Between the camera and the cradle of our drone goes a carrier that lets operators balance different cameras. Measure y rearward from the tilt axis, x from the carrier's middle.

The cradle's floor is 3 mm thick and reaches from y = −7 to 35. Two M4 screws come up through it at (±10, 14) and stand 5.4 mm above it. The camera, 56 mm wide, is held by one 1/4-20 thumb screw, 14 mm long under its head. Normally that sits ahead of the floor at y = −24, with 8 mm of adjustment each way and a 3 mm washer under the carrier. With a heavy lens it goes through the floor's slots at y = 1 or 27 instead. A 1.5 mm pad lies on top, and the camera's socket needs about 4.5 mm of thread.

Design for 195 N down at the thumb screw. Operators need something to take hold of at the rear. Quantity: 200 a year.

Thread lengths settle the thickness. The M4 screws need a good hold, while the thumb screw must still reach the camera. At 4.76 mm the M4 threads have almost seven turns, and 14 − 3 − 4.76 − 1.5 leaves 4.7 mm in the socket.

The front overhangs the cradle. With the camera fully forward, 195 N acts 25 mm ahead of the floor's edge: 4.9 N m over 121 mm³ is 40 MPa. Plain 6061-T6 is ample.

The plate is 32 mm wide and runs from y = −44 to 66. A lengthwise slot, 6.6 mm wide, gives the 16 mm of balance travel, and two 6.6 mm holes at y = 1 and 27 serve heavy lenses. At the rear an opening of 25 × 17 mm makes a finger loop.

The outline and openings are laser-cut without tooling; the two M4 holes are then drilled and tapped.

The model, in build123d:

```python
"""Camera slide."""

from build123d import *

TRAY_Y = 14
TRAY_SLOT_PITCH = 13
TRIPOD_SLOT = 6.6
SLIDE_W, SLIDE_T, SLIDE_FRONT, SLIDE_REAR = 32, 4.76, -44, 66
SLIDE_SCREWS = [(-10, TRAY_Y), (10, TRAY_Y)]
TRIPOD_HOLES = [(0, TRAY_Y - TRAY_SLOT_PITCH), (0, TRAY_Y + TRAY_SLOT_PITCH)]
TRIPOD_Y = -24
TRIPOD_TRAVEL = 16

with BuildPart() as slide:
    with BuildSketch():
        with Locations((0, (SLIDE_FRONT + SLIDE_REAR) / 2)):
            RectangleRounded(SLIDE_W, SLIDE_REAR - SLIDE_FRONT, 4)
        with Locations((0, TRIPOD_Y)):
            SlotCenterToCenter(TRIPOD_TRAVEL, TRIPOD_SLOT, rotation=90, mode=Mode.SUBTRACT)
        with Locations((0, SLIDE_REAR - 12)):  # finger loop
            RectangleRounded(SLIDE_W - 7, 17, 2, mode=Mode.SUBTRACT)
    extrude(amount=SLIDE_T)
    with Locations(*TRIPOD_HOLES):
        Hole(TRIPOD_SLOT / 2)
    with Locations(*SLIDE_SCREWS):
        Hole(2)

result = slide.part
```
